Between a servo motor's shaft and its magnet sits a core that carries both torque and magnetic flux. The shaft's seat is 16.03 mm in diameter; the magnet is one brittle neodymium ring, 28 mm in the bore and 22.5 mm long, flush with the core at both ends, with eight poles of about 0.19 mWb each, and it hardly grows when heated. Peak torque is 1.91 N m, speed reaches 4,500 rpm, the rotor stays below 120 °C, and 20,000 cores are needed a year.

Steel is needed for the flux, and the danger is heat: a core that filled the ring would grow and crack it. I make the outside 27.8 mm, which leaves 0.1 mm all round for an elastic adhesive. Over 100 K the core grows by about 0.017 mm in radius. Shut in so thin a gap, the adhesive can hardly be squeezed and would pass that growth on to the ring, so it must be cured at 120 °C, with the magnet centred in a fixture. The rotor never runs so hot, so in service the core only shrinks away from the ring and never stretches it. At peak torque the bond sees only 1,910 / 13.9 / 1,965 mm² = 0.07 MPa.

Half a pole's flux passes round through 5.9 × 22.5 mm of steel, about 0.7 T, so plain low-carbon steel will do and laminations are not needed. Free-cutting 11SMnPb30 is turned, bored and reamed from bar in one chucking, which keeps bore and rim concentric.

The 16 mm bore presses on the shaft with 0.03 mm of interference. Small chamfers of 0.3 mm lead the shaft in and keep burrs off the magnet.

CAD program (FreeCAD, mm):

```python
"""Rotor core."""

import FreeCAD as App
import Part
from FreeCAD import Vector

CHAMFER = 0.3
LAYERS = 45
LAYER_T = 0.5
STACK_L = LAYERS * LAYER_T
CORE_SEAT_D = 16
ROTOR_D = 33
MAGNET_T = 2.5
CORE_D = ROTOR_D - 2 * MAGNET_T
GLUE_GAP = 0.1

core = Part.makeCylinder(CORE_D / 2 - GLUE_GAP, STACK_L)
core = core.cut(Part.makeCylinder(CORE_SEAT_D / 2, STACK_L + 2, Vector(0, 0, -1)))
core = core.makeChamfer(CHAMFER, [e for e in core.Edges if isinstance(e.Curve, Part.Circle)])

result = core
Part.show(result)
```
